The hand of a child's prosthetic arm is turned about the forearm by the other hand, and this part brakes that turn and keeps the hand from pulling out. An aluminium journal, 14 mm across with a neck 12 mm across and 6.6 mm long, lies in the plastic forearm case under a slot 6.8 mm wide, whose floor is level with the wrist axis; two M3 × 16 screws, 11 mm each side of the axis, enter 4 mm long inserts in that floor, each pressing with 108 N through a 0.5 mm washer and a 6 mm wide spring stack, 2.1 mm high. The brake works dry, must hold well over the 0.14 N m that an off-centre load gives, takes up its own wear, and stays with its screw heads within 21 mm of the axis.

A saddle over the neck does both jobs: it rubs on the 12 mm diameter, and the journal's shoulders can't pass it. It is 6.4 mm wide, 0.1 mm clear of each shoulder.

The two springs press with 216 N. Friction acts at the 6 mm radius of the neck and again at 7 mm where the case bears the journal, so at a coefficient of 0.3 the brake holds 216 × 13 mm × 0.3 = 0.84 N m.

The feet end 1 mm above the slot's floor, which leaves travel for wear. The ears are 9.5 mm high: a 16 mm screw then has 16 − 9.5 − 0.5 − 2.1 = 3.9 mm in its insert. Between the springs the crown rises to 15 mm. If all the force sat at its middle, the stress there would be 108 × 11 / 86 = 14 MPa.

The shoe is solid ABS, printed on its side so that the layers run round the saddle and through both ears.

The model, in OpenSCAD:

```openscad
// Wrist shoe. Two sprung screws press it on the spigot's neck: it brakes the wrist and keeps the hand on.

$fn = 96;

eps = 0.01;
LEAD_IN = 0.4;
M3_CLEAR = 3.4;
NECK_D = 12;
SHOE_W = 6.4;
SHOE_HALF = 14.6;
SHOE_GAP = 1;
SHOE_EAR = 9.5;
SHOE_TOP = 15;
SHOE_SCREW_Y = 11;
DISC_D = 6;

arch = SHOE_SCREW_Y - DISC_D / 2 - 0.5;

// Extrudes an outline drawn in y and z, centred on x = 0.
module along(width) {
    rotate([90, 0, 90])
        linear_extrude(width, center = true)
            children();
}

module outline() {
    polygon([
        [SHOE_HALF, SHOE_GAP],
        [SHOE_HALF, SHOE_EAR],
        [arch, SHOE_EAR],
        [arch - 3, SHOE_TOP],
        [-(arch - 3), SHOE_TOP],
        [-arch, SHOE_EAR],
        [-SHOE_HALF, SHOE_EAR],
        [-SHOE_HALF, SHOE_GAP]
    ]);
}

// The shoe's width in x and z, with a lead-in along both bottom edges.
module section() {
    polygon([
        [-SHOE_W / 2 + LEAD_IN, SHOE_GAP],
        [SHOE_W / 2 - LEAD_IN, SHOE_GAP],
        [SHOE_W / 2, SHOE_GAP + LEAD_IN],
        [SHOE_W / 2, SHOE_TOP + eps],
        [-SHOE_W / 2, SHOE_TOP + eps],
        [-SHOE_W / 2, SHOE_GAP + LEAD_IN]
    ]);
}

module shoe() {
    difference() {
        intersection() {
            along(SHOE_W + 2 * eps) outline();
            rotate([90, 0, 0])
                linear_extrude(2 * (SHOE_HALF + eps), center = true)
                    section();
        }
        rotate([0, 90, 0])
            cylinder(d = NECK_D, h = SHOE_W + 2 * eps, center = true);
        for (side = [1, -1])
            translate([0, side * SHOE_SCREW_Y, 0])
                cylinder(d = M3_CLEAR, h = SHOE_TOP);
    }
}

shoe();
```
